Two gears in a servo turn on one fixed pin, one above the other. Design that pin.

Heights are from its lower end, in mm. The motor's face lies at z 0, so nothing may go below. A brass bush of 2.0 bore, z 0 to 1.6, must hold the pin fast. A second bush of 2.0 bore, z 11.6 to 13.6, is closed above and sits in a cover that is lowered over the pin at assembly; the pin has to find it and slide in.

Both gears have reamed bores of 2.0 and fill the space between the bushes. At stall, the upper gear pushes sideways with 175 N at z 7.1 and 68 N at z 10.5; take both as acting the same way. The lower gear's load is small, but it runs at 4,350 rpm. Grease is the only lubricant. 30,000 a year.

Bending settles this pin. Between the bush faces the span is 10 mm, and the two forces give about 470 N mm at z 7.1. On a 1.98 mm diameter that is 470 / 0.76 = 620 MPa. Hardened 100Cr6 carries this and gives the gears a hard running surface. A 1.5 mm pin would see 2.3 times as much.

The pin is cut to 13.4 mm, hardened and ground. That stops 0.2 mm short of the upper bush's closed end, so the cover can seat. The 1.98 mm diameter leaves 0.02 mm for the gears to run and for the cover to slide on.

The lowest 1.4 mm is knurled to 2.04 mm and pressed into the lower bush. Only this foot is oversize, so the gears pass freely over the rest. Both ends have a 0.3 mm chamfer: the lower starts the press, and the upper finds the cover's bush.

CAD program (OpenSCAD, mm):

```openscad
// Centre pin.

$fn = 96;

PIN_D = 1.98;
PIN_CHAMFER = 0.3;
Z_PIN_TOP = 34.8;
PIN_FOOT_D = 2.04;  // the knurled foot is pressed into the lower bush
PIN_FOOT_L = 1.4;
Z_PLATE = 21.4;
length = Z_PIN_TOP - Z_PLATE;

rotate_extrude()
    polygon([
        [0, 0],
        [PIN_FOOT_D / 2 - PIN_CHAMFER, 0],
        [PIN_FOOT_D / 2, PIN_CHAMFER],
        [PIN_FOOT_D / 2, PIN_FOOT_L],
        [PIN_D / 2, PIN_FOOT_L],
        [PIN_D / 2, length - PIN_CHAMFER],
        [PIN_D / 2 - PIN_CHAMFER, length],
        [0, length]
    ]);
```
